Body between a welding robot's upright first axis and level second axis; 400 a year. Datum: first axis at foot level; x forward, y left, z up; mm.

- First reducer, from below: face z 152, spigot 182 × 21, eight M8 on 204. Seal 50 × 72 × 8 under z 220. The reducer's wheel, 139.5 across, turns at z 179 to 193.
- First motor, upright: x −90, face z 220, pilot 95, four M8 on 130, O-ring 99 × 2 under its flange. Its pinion, 46.5 across, reaches down to z 178.5.
- Second axis: x 160, z 410. Reducer from right: face y −46, spigot 150 × 24, twelve M8 on 167. Motor from left: face y −4, pilot 110, four M8 on 145. Seal between them 35 × 52 × 7.
- Peaks 1,170 and 1,500 N m.
- Stop pins, 20 thick, take full-speed blows: downward from (134, 0, 168), rightward from (150, −56, 282).
- Cables rise on the first axis and leave right and left.
- M6: left face y 171, x −25/45, z 235/293; upward at y −128, z 236, x −60/−24/57.
- M5: upward at y 78, z 232, x −21/65; leftward at (86, −4, 430/454).
- M10: upward (50, 22, 220), rightward (96, −72.5, 246).
- Grease in and out, M6: upward (0, ±60, 220), leftward (160, −4, 341/479).
- Setting pins, 4 thick: upright at x −164, y 0; level, from the right, at x 160, z 313.
- Base's drum round the first reducer: 301 inside, top z 182.

The stop pins decide the material. A full-speed blow goes straight into their seats, and ductile iron yields there where a brittle casting would crack. The shape, with an open tub, a hollow tower and a gear room, calls for sand casting with cores.

A disc 344 mm across takes the first reducer from below. Over it, a room for grease and gears lies under the motor's deck. The M10 hole at (50, 22) is tapped only 13 mm deep, which leaves 3 mm above this room's cast ceiling; its stud needs 12. Tapped 15 mm deep, it would end 1 mm above the ceiling, and a ceiling slightly high would let grease out along the thread. The tower carries a ring 204 mm across for the second axis, with reducer and motor seated from opposite sides on one line.

The left is an open tub with 10 mm walls, so the cables can be reached; two windows in front open it further. The wall at the front left leans out, and the core's face leans with it, so that the wall is 10 mm thick at the floor and 11 mm at the rim. With that face 6 mm further out at the floor, under 4 mm would be left there, and ductile iron cast so thin in sand tends to come out hard and brittle. A block behind the first stop pin backs it both ways.

Most machined faces have 3 mm cast on, and they are milled from four sides. The smaller threads sit in bosses, pads and ribs, so that only small faces need cutting. Seats over 100 mm are beyond our boring heads, so they are finish-milled and each one gauged.

The model, in CadQuery:

```python
"""Turret."""

import math
import cadquery as cq

SHOULDER_HEIGHT, SHOULDER_OFFSET = 410, 160
X, Y, Z = cq.Vector(1, 0, 0), cq.Vector(0, 1, 0), cq.Vector(0, 0, 1)
STOCK = 3  # cast on where a face is machined
LEAD_IN = 0.5
DRILL_POINT = 140
LARGEST_BORED, MIDDLE_OF_H7 = 100, 0.02  # larger seats are finish-milled to H7, and gauged
HUB = "hub"
PITCH = {3: 0.5, 4: 0.7, 5: 0.8, 6: 1, 8: 1.25, 10: 1.5, 12: 1.75, 16: 2}
CLEARANCE = {3: 3.4, 4: 4.5, 5: 5.5, 6: 6.6, 8: 9, 10: 11, 16: 18}


def on(way, x=0, y=0, z=0):
    """The plane through a point that looks along an axis."""
    return cq.Plane(cq.Vector(x, y, z), Y if way.x else X, way)


def spot(plane, u=0, v=0, height=0):
    return plane.toWorldCoords((u, v, height)).toTuple()


def ring(plane, pcd, count, start=0):
    angles = [math.radians(start + 360 * k / count) for k in range(count)]
    return [spot(plane, pcd / 2 * math.cos(a), pcd / 2 * math.sin(a)) for a in angles]


def grid(plane, us, vs):
    return [spot(plane, u, v) for u in us for v in vs]


def seat_for(spigot):
    return spigot if spigot <= LARGEST_BORED else spigot + MIDDLE_OF_H7


def tap_drill(size, depth):
    """Diameter and depth of the hole under a thread."""
    return size - PITCH[size], depth + 3 * PITCH[size]


def spun(outside, inside=(), plane=on(Z)):
    """A body of revolution from its outer and inner contour, each as (diameter, height) from the bottom up."""
    inside = inside or [(0, outside[0][1]), (0, outside[-1][1])]
    section = [(d / 2, h) for d, h in dict.fromkeys([*outside, *inside[::-1]])]
    upright = cq.Plane(plane.origin, plane.xDir, -plane.yDir)
    return cq.Workplane(upright).polyline(section).close().revolve(360, (0, 0, 0), (0, 1, 0))


def shaft(start, *steps, edge=LEAD_IN):
    """A stepped contour from (diameter, to height), with a lead-in on each edge that stands out."""
    points = []
    for k, (d, end) in enumerate(steps):
        lead = [d and (not 0 <= j < len(steps) or (d - steps[j][0]) / edge > 2) for j in (k - 1, k + 1)]
        points += [(d - 2 * edge, start), (d, start + abs(edge))] if lead[0] else [(d, start)]
        points += [(d, end - abs(edge)), (d - 2 * edge, end)] if lead[1] else [(d, end)]
        start = end
    return points


def oblong(us, vs, r):
    return [(us[0], vs[0], r), (us[1], vs[0], r), (us[1], vs[1], r), (us[0], vs[1], r)]


def square(side, r):
    return oblong((-side / 2, side / 2), (-side / 2, side / 2), r)


def outline(plane, height, corners, inset=0):
    """Lines and arcs, counter-clockwise through rounded corners (u, v, radius) and round hubs (u, v, radius, HUB)."""
    points = [cq.Vector(c[0], c[1], 0) for c in corners]
    radii = [c[2] if HUB in c else 0 for c in corners]
    normals, arcs = [], []
    for a, b, ra, rb in zip(points, points[1:] + points[:1], radii, radii[1:] + radii[:1]):
        along, lean = (b - a).normalized(), (ra - rb) / (b - a).Length
        normals.append(along * lean + along.cross(Z) * math.sqrt(1 - lean**2))
    for corner, centre, before, after in zip(corners, points, normals[-1:] + normals[:-1], normals):
        r = corner[2]
        if HUB not in corner:
            r = math.copysign(r, before.cross(after).z)
            centre = centre - (before + after) * (r / (1 + before.dot(after)))
        arcs.append((centre + before * (r - inset), centre + after * (r - inset)))
    wire = cq.Workplane(plane).workplane(offset=height).moveTo(arcs[-1][1].x, arcs[-1][1].y)
    for start, end in arcs:
        wire = wire.lineTo(start.x, start.y).tangentArcPoint((end.x, end.y), relative=False)
    return wire.close()


def slab(plane, corners, low, high, inset=(0, 0), rounds=(0, 0)):
    """An outline drawn out from one height to another; inset gives it draft, rounds its two rims."""
    if inset[0] == inset[1]:
        solid = outline(plane, low, corners, inset[0]).extrude(high - low)
    else:
        wires = [outline(plane, h, corners, i).val() for h, i in zip((low, high), inset)]
        solid = cq.Workplane(obj=cq.Solid.makeLoft(wires, True))
    for top, r in zip((False, True), rounds):
        if r:
            solid = solid.faces(cq.selectors.DirectionMinMaxSelector(plane.zDir, top)).edges().fillet(r)
    return solid


def hole_shape(way, at, d, depth, drill, sink=None):
    drill_d, drill_depth = drill
    wide, sunk = sink or (d, 0)
    point = drill_d / 2 / math.tan(math.radians(DRILL_POINT / 2))
    mouth = [(d, -sunk), (wide, -sunk), (wide, STOCK)] if sink else [(d, 0)]
    contour = [(0, -drill_depth - point), (drill_d, -drill_depth), (drill_d, -depth), (d, -depth), *mouth]
    return spun(contour, plane=on(way, *at))


def tapped(way, points, size, depth, sink=None):
    return [hole_shape(way, p, size, depth, tap_drill(size, depth), sink) for p in points]


def passing(way, points, size, depth):
    d = CLEARANCE[size]
    return [hole_shape(way, p, d, depth, (d, depth)) for p in points]


def reamed(way, points, d, depth):
    return [hole_shape(way, p, d, depth, (d - 0.2, depth + 1)) for p in points]


def zero_hole(way, at, depth):
    """A setting pin passes through both links of a main axis at its zero."""
    return reamed(way, [at], 4, depth)


def seat(way, at, d, height, fit=False):
    mouth = [(d, height - LEAD_IN), (d + 2 * LEAD_IN, height)] if fit else [(d, height)]
    return spun([(d, 0), *mouth], plane=on(way, *at))


def flat(way, at, length, width, height):
    return slab(on(way, *at), oblong((-length / 2, length / 2), (-width / 2, width / 2), 10), 0, height)


def groove(way, at, d, width=2.5, depth=1.55):
    """In a face, for an O-ring of cord 2."""
    return spun([(d + width, -depth), (d + width, 0)], [(d - width, -depth), (d - width, 0)], on(way, *at))


J1_SERVO = {"frame": 110, "pilot": 95, "pcd": 130, "screw": 8}
J2_SERVO = {"frame": 120, "pilot": 110, "pcd": 145, "screw": 8}


def servo_holes(s, plane, depth):
    return tapped(plane.zDir, ring(plane, s["pcd"], 4, 45), s["screw"], depth)


# case bolts: pitch circle, count, size
J1_GEAR = {"od": 222, "case_bolts": (204, 8, 8), "spigot": 182, "depth": 21, "height": 47}
J2_GEAR = {"od": 183, "case_bolts": (167, 12, 8), "spigot": 150, "depth": 24, "height": 42}


def case_holes(g, plane):
    """Threads for a reducer's flange, in the housing that it seats on."""
    pcd, count, size = g["case_bolts"]
    return tapped(plane.zDir, ring(plane, pcd, count, 180 / count), size, 2 * size + 3)


STOP_PIN, STOP_SEAT, STOP_SHANK = 20, 35, 38


def stop_seat(mouth):
    return seat(mouth.zDir, spot(mouth, height=-STOP_SEAT), STOP_PIN, STOP_SEAT, True)


TIE_HOLES = (-43, 43)
CARRIER_LEVEL = 105
J1_STOP_RADIUS, J1_LUG_TOP, J1_ZERO_RADIUS = 134, 130, 164
J1_SEAT = on(-Z, z=CARRIER_LEVEL + J1_GEAR["height"])
MOTOR_LEVEL = 220  # the J1 motor's face
J1_MODULE = 1.5
J1_PINION_TEETH = 29
J1_WHEEL_TEETH = 91
J1_MOTOR = cq.Plane(cq.Vector(-J1_MODULE * (J1_PINION_TEETH + J1_WHEEL_TEETH) / 2, 0, MOTOR_LEVEL), Y, Z)
TURRET_DISC, TURRET_FLOOR = 344, (185, 200)
SHOULDER_RING, RING_Y, J2_MOTOR_Y = 102, -74, -4
TUB_TOP, TUB_SIDE, TUB_WALL = 307, 165, 10
TURRET_PROFILE = [(152, 198, 1), (SHOULDER_OFFSET, SHOULDER_HEIGHT, SHOULDER_RING, HUB), (76, TUB_TOP, 4), (-70, TUB_TOP, 12), (-48, 198, 1)]
TUB_FACET = cq.Plane(cq.Vector(216, 50, TUB_TOP), cq.Vector(-0.58, 0.69, 0), cq.Vector(0.69, 0.58, -0.42))  # the front left corner leans out
TUB_ROOM = [(200, 141, 45, 48), (380, 247, 45, 154)]  # height, front, the facet's start in y, its end in x; leaves a wall of 10 at the floor, 11 at the rim
TOWER_BACK = [(-100, 200, 1), (64, 200, 1), (77, 300, 120), (74, 320, 1), (-100, 320, 1)]
WINDOW_TURN = math.radians(40)
WIDE_WINDOW = cq.Plane(
    cq.Vector(0, 0, 0),
    cq.Vector(-math.sin(WINDOW_TURN), math.cos(WINDOW_TURN), 0),
    cq.Vector(math.cos(WINDOW_TURN), math.sin(WINDOW_TURN), 0),
)
SHOULDER = on(-Y, SHOULDER_OFFSET, 0, SHOULDER_HEIGHT)
J2_SEAT = on(-Y, SHOULDER_OFFSET, -46, SHOULDER_HEIGHT)
J2_MOTOR = cq.Plane(cq.Vector(SHOULDER_OFFSET, J2_MOTOR_Y, SHOULDER_HEIGHT), -X, Y)
J1_SEAL = (50, 72, 8)
J2_SEAL = (35, 52, 7)
TURRET_TIE = cq.Plane(cq.Vector(22, 78, 232), -X, Z)
TURRET_TIE_POINTS = grid(TURRET_TIE, TIE_HOLES, [0])
TRUNK_COMB_HOLES = tapped(Y, [(86, J2_MOTOR_Y, z) for z in (430, 454)], 5, 11)
CLIP_ROW = (0, 36, 117)  # the screws of three clips side by side
CLIP_PAD = oblong((-7, 124), (-10, 10), 6)
TURRET_CLIPS = on(Z, -60, -128, 236)
POST_HOLE = tapped(Z, [(50, 22, MOTOR_LEVEL)], 10, 13, sink=(28, 0))  # its drill point stays 3 above the gear room
SIDE_RIBS, SIDE_RIB_Z, SIDE_FACE = (-25, 45), (226, 303), TUB_SIDE + 6
SIDE_BRACKET_HOLES = tapped(Y, [(x, SIDE_FACE, 293) for x in SIDE_RIBS], 6, 11)
SIDE_TAB_HOLE, SPARE_HOLE = tapped(Y, [(x, SIDE_FACE, 235) for x in SIDE_RIBS], 6, 11)
FENDER_POINT = (96, RING_Y + 1.5, 246)
FENDER_HOLE = tapped(-Y, [FENDER_POINT], 10, 17)
J1_STOP = on(-Z, J1_STOP_RADIUS, 0, J1_LUG_TOP + STOP_SHANK)
J2_STOP, J2_STOP_ROOM = on(-Y, SHOULDER_OFFSET - 10, RING_Y + 18, SHOULDER_HEIGHT - 128), 40
J2_ZERO_RADIUS = 97
TURRET_FIXTURE_HOLES = passing(-Z, ring(on(Z, z=TURRET_FLOOR[0]), 326, 2, 135), 6, 16)  # they hold the casting on the mill
J1_NIPPLE, J1_DRAIN = tapped(Z, [(0, y, MOTOR_LEVEL) for y in (60, -60)], 6, 24)  # grease in and out
J2_NIPPLE, J2_DRAIN = tapped(Y, [(SHOULDER_OFFSET, J2_MOTOR_Y, SHOULDER_HEIGHT + z) for z in (69, -69)], 6, 15)
J1_MOTOR_GROOVE = groove(Z, spot(J1_MOTOR), 101)


def clip_holes(plane, row=CLIP_ROW):
    return tapped(plane.zDir, grid(plane, row, [0]), 6, 16)


def cycloid_seats(g, face, seal, s, motor):
    """A ring that takes a cycloidal reducer from the right and its motor from the left."""
    sunk, floor = face.origin.y - RING_Y, g["depth"] + 1
    return [
        seat(-Y, spot(face), g["od"] + 2, sunk + 1),
        seat(-Y, spot(face, height=-floor), seat_for(g["spigot"]), floor, True),
        seat(-Y, spot(face, height=-floor - seal[2]), seal[1], seal[2], True),
        seat(-Y, spot(motor), seal[0] + 6, motor.origin.y - face.origin.y - floor),
        *case_holes(g, face),
        seat(Y, spot(motor, height=-4), seat_for(s["pilot"]), 4, True),
        *servo_holes(s, motor, 10),
    ]


def cycloid_core(g, face, seal):
    steps = (seal[0], STOCK - g["depth"] - 1), (g["spigot"] - 2 * STOCK, STOCK), (g["od"] + 2 - 2 * STOCK, 40)
    return spun(shaft(-g["depth"] - 30, *steps, edge=2), plane=face)


# The metal that seats, flats, grooves and holes take away.
TURRET_CUTS = [
    seat(-Z, spot(J1_SEAT), 246, STOCK),
    seat(-Z, spot(J1_SEAT, height=-J1_GEAR["depth"] - 1), seat_for(J1_GEAR["spigot"]), J1_GEAR["depth"] + 1, True),
    *case_holes(J1_GEAR, J1_SEAT),
    seat(-Z, spot(J1_STOP), STOP_PIN + 4, STOCK),
    stop_seat(J1_STOP),
    *zero_hole(-Z, (-J1_ZERO_RADIUS, 0, TURRET_FLOOR[0]), 17),
    *TURRET_FIXTURE_HOLES,
    flat(Z, (-60, 0, MOTOR_LEVEL), 200, 136, STOCK),
    seat(Z, (0, 0, MOTOR_LEVEL - J1_SEAL[2]), J1_SEAL[1], J1_SEAL[2], True),
    seat(Z, spot(J1_MOTOR, height=-4), J1_SERVO["pilot"], 4, True),
    J1_MOTOR_GROOVE,
    *servo_holes(J1_SERVO, J1_MOTOR, 15),
    *POST_HOLE,
    *tapped(Z, TURRET_TIE_POINTS, 5, 11, sink=(20, 0)),
    J1_NIPPLE,
    J1_DRAIN,
    flat(Z, spot(TURRET_CLIPS, 58, 0), 150, 30, STOCK),
    *clip_holes(TURRET_CLIPS),
    seat(Y, spot(J2_MOTOR), 166, STOCK + 1),
    flat(Y, (78, J2_MOTOR_Y, 442), 56, 52, STOCK + 1),
    *TRUNK_COMB_HOLES,
    *cycloid_seats(J2_GEAR, J2_SEAT, J2_SEAL, J2_SERVO, J2_MOTOR),
    seat(-Y, spot(J2_STOP), J2_STOP_ROOM, J2_STOP.origin.y - RING_Y + 1),
    stop_seat(J2_STOP),
    *zero_hole(-Y, (SHOULDER_OFFSET, RING_Y, SHOULDER_HEIGHT - J2_ZERO_RADIUS), 10),
    J2_NIPPLE,
    J2_DRAIN,
    flat(Y, (10, SIDE_FACE, 264), 110, 90, STOCK),
    *SIDE_BRACKET_HOLES,
    SIDE_TAB_HOLE,
    SPARE_HOLE,
    seat(-Y, FENDER_POINT, 40, 2),
    *FENDER_HOLE,
]


def tub_room():
    back, left = J2_MOTOR_Y + STOCK, TUB_SIDE - TUB_WALL
    wires = []
    for height, x, y, end in TUB_ROOM:
        plan = [(-200, back, 4), (x, back, 4), (x, y, 30), (end, left, 10), (-200, left, 4)]
        wires.append(outline(on(Z), height, plan).val())
    return cq.Workplane(obj=cq.Solid.makeLoft(wires, True))


def turret_casting():
    turret = (
        slab(on(-Y), TURRET_PROFILE, -TUB_SIDE, -RING_Y)
        .cut(cq.Workplane(TUB_FACET).rect(1000, 1000).extrude(500))
        .cut(slab(on(X), oblong((J2_MOTOR_Y + STOCK, 400), (TUB_TOP, 700), 75), -100, 300))  # sweep from ring to tub
        .cut(tub_room())
        .cut(slab(on(-Y), TOWER_BACK, 0, 100))
        .cut(slab(on(X), [(-30, 210, 12), (30, 210, 12), (30, 252, 26), (-30, 252, 26)], 96, 220))  # arched window
        .cut(slab(WIDE_WINDOW, [(-62, 213, 4), (62, 213, 4), (42, 255, 10), (-52, 255, 10)], 120, 220))  # wide window
        .cut(slab(on(X), oblong((-60, -15), (210, 258), 10), 50, 132, rounds=(0, 5)))  # the tower is hollow
        .union(spun(shaft(TURRET_FLOOR[0], (36, 212), edge=2), plane=on(Z, J1_STOP_RADIUS)))
        .union(slab(J1_STOP, [(-20, -32, 3), (12, -26, 4), (15, 0, 100), (12, 26, 4), (-20, 32, 3)], -20, STOCK))  # backs the stop pin both ways
        .union(spun(shaft(J1_SEAT.origin.z - STOCK, (242, TURRET_FLOOR[0]), (TURRET_DISC, TURRET_FLOOR[1]), (172, MOTOR_LEVEL + STOCK), edge=2)))
        .union(slab(J1_MOTOR, square(J1_SERVO["frame"] + 8, 12), -22, STOCK))
    )
    for p in TURRET_TIE_POINTS:
        turret = turret.union(spun([(18, -34), (14, STOCK)], plane=on(Z, *p)))
    turret = turret.union(slab(TURRET_CLIPS, CLIP_PAD, -38, STOCK, (0, 1)))
    for x in SIDE_RIBS:
        turret = turret.union(slab(on(-Y, x, SIDE_FACE), oblong((-9, 9), SIDE_RIB_Z, 6), -STOCK, 8, (0, -1)))
    return (
        turret.cut(spun(shaft(140, (176, 171), (148, 198), (56, 230), edge=2)))  # gear room
        .cut(cq.Workplane(J1_MOTOR).workplane(offset=-50).circle(54 / 2).extrude(60))
        .cut(cycloid_core(J2_GEAR, J2_SEAT, J2_SEAL))
        .union(slab(SHOULDER, oblong((-22, 22), (96, 112), 6), 12, 50, rounds=(3, 3)))  # raised pad on top of the ring
        .union(slab(SHOULDER, oblong((88, 110), (0, 42), 5), 2, 20, rounds=(2, 2)))  # and on its front
    )


turret = turret_casting().val().cut(*[tool.val() for tool in TURRET_CUTS]).clean()

result = cq.Workplane(obj=turret)
```
